The first reduction in each wheel drive of a small toy: one piece takes motion from the motor and hands it on. All gears have module 0.5 and a pressure angle of 20 degrees. The x run outward, in mm.

- Driver: a pinion of 8 teeth, profile shift +0.3, x 16.8 to 19.3, centre distance 10.
- Driven: a wheel of 35 teeth, shift −0.3, x 20.2 to 22.9, centre distance 11.25.
- Fixed steel pin of 1.5 between two bosses 4 across, whose faces lie at x 17.95 and 23.45. The gear turns freely on it.

It runs at about 1,900 rpm in grease. The torque reaches 11 N mm at motor stall, and about the same when a child pushes the toy. Noise matters, as the toy is used indoors. With two in each robot we need 400,000 a year.

At module 0.5 the centre distances fix the teeth: 2 × 10 / 0.5 − 8 = 32 for the wheel and 2 × 11.25 / 0.5 − 35 = 10 for the pinion. The wheel is shifted by −0.3 and the pinion by +0.3 to suit their mates. The plus shift also thickens the roots of the ten small teeth.

Acetal runs quietly on steel, and moulding gives both gears in one shot, true to each other.

The wheel is 2.5 mm wide, from x 17.2. Behind its rim it is cored out to a 1.3 mm web, so that it cools evenly and stays round. The hub's face is set back 0.9 mm, and the frame's boss reaches into that hollow. This saves width and still leaves 5.2 mm of bore on the pin. The bore is 1.6 mm, and the gear floats 0.3 mm between the bosses.

CAD program (build123d, mm):

```python
"""Drive first gear, drawn along z: its z is the brief's x."""

import math
from build123d import *

DRAFT = 0.6
MODULE, PRESSURE_ANGLE, SHIFT, BACKLASH = 0.5, 20, 0.3, 0.08  # pinions are shifted out and wheels in; the backlash comes off the wheels
LEFT_TRAIN = [(36, 10, 17), (35, 10, -42), (32, 8, -158)]  # 50.4 : 1
LAYERS = [(17.2, 19.7), (20.2, 22.9), (23.4, 26.3)]  # x of the wheels' faces, from the motor outward
PINION_OVER = 0.4
GEAR_WEB = 1.3
GEAR_HUB = 0.3
GEAR_HUB_D = 4
PIN_D = 1.5
RUN = 0.1


def spot(axis, u, v, w):
    """The point w along an axis, with u and v on the other two in their order."""
    return Vector({"x": (w, u, v), "y": (u, w, v), "z": (u, v, w)}[axis])


def rod(axis, at, d, start, end, draft=DRAFT):
    """A round boss or pocket, d across at start, narrowing by the draft."""
    plane, length = Plane(spot(axis, *at, start), z_dir=spot(axis, 0, 0, end - start)), abs(end - start)
    if not draft:
        return Solid.make_cylinder(d / 2, length, plane)
    return Solid.make_cone(d / 2, d / 2 - length * math.tan(math.radians(draft)), length, plane)


def bore(axis, at, d, start, end):
    return rod(axis, at, d, start, end, 0)


def polar(at, r, angle):
    return at[0] + r * math.cos(math.radians(angle)), at[1] + r * math.sin(math.radians(angle))


def root_r(count, shift):
    return MODULE * (count / 2 - 1.25 + shift)


def teeth(count, shift, start, end):
    """A spur gear with involute flanks."""
    alpha = math.radians(PRESSURE_ANGLE)
    pitch, root = MODULE * count / 2, root_r(count, shift)
    base, tip = pitch * math.cos(alpha), pitch + MODULE * (1 + shift)
    involute = lambda a: math.tan(a) - a
    thickness = MODULE * (math.pi / 2 + 2 * shift * math.tan(alpha)) - BACKLASH * (shift < 0)
    half = lambda r: math.degrees(thickness / (2 * pitch) + involute(alpha) - involute(math.acos(min(base / r, 1))))
    point = lambda r, tooth, hand: Vector(*polar((0, 0), r, 360 * tooth / count + hand * half(r)), start)
    edges = []
    for k in range(count):
        for hand in (-1, 1):
            edges.append(Edge.make_line(point(root, k, hand), point(base, k, hand)))
            edges.append(Edge.make_three_point_arc(*(point(r, k, hand) for r in (base, (base + tip) / 2, tip))))
        edges += [Edge.make_line(point(tip, k, -1), point(tip, k, 1)), Edge.make_line(point(root, k, 1), point(root, k + 1, -1))]
    return Solid.extrude(Face(Wire(edges)), (0, 0, end - start))


def gear_wheel(count, layer, hub_d):
    """A toothed rim on a web, cored on its inner face."""
    low, high = LAYERS[layer]
    recess = rod("z", (0, 0), 2 * (root_r(count, -SHIFT) - GEAR_WEB), low, high - GEAR_WEB, 2) - rod("z", (0, 0), hub_d, low, high, -2)
    return teeth(count, -SHIFT, low, high) - recess


def gear_span(layer):
    """From the hub's face to the pinion's, of the compound gear whose wheel lies in a layer."""
    return LAYERS[layer][1] - GEAR_WEB - GEAR_HUB, LAYERS[layer + 1][1] + PINION_OVER


stages = LEFT_TRAIN
layer = 0

low, high = gear_span(layer)
with BuildPart() as gear:
    add(gear_wheel(stages[2 - layer][0], layer, GEAR_HUB_D))
    add(bore("z", (0, 0), GEAR_HUB_D + 1, LAYERS[layer][0], low), mode=Mode.SUBTRACT)
    add(teeth(stages[1 - layer][1], SHIFT, LAYERS[layer][1], high))
    add(bore("z", (0, 0), PIN_D + RUN, low, high), mode=Mode.SUBTRACT)
    add(rod("z", (0, 0), PIN_D + RUN + 0.5, low, low + 0.3, 45), mode=Mode.SUBTRACT)

result = gear.part
```
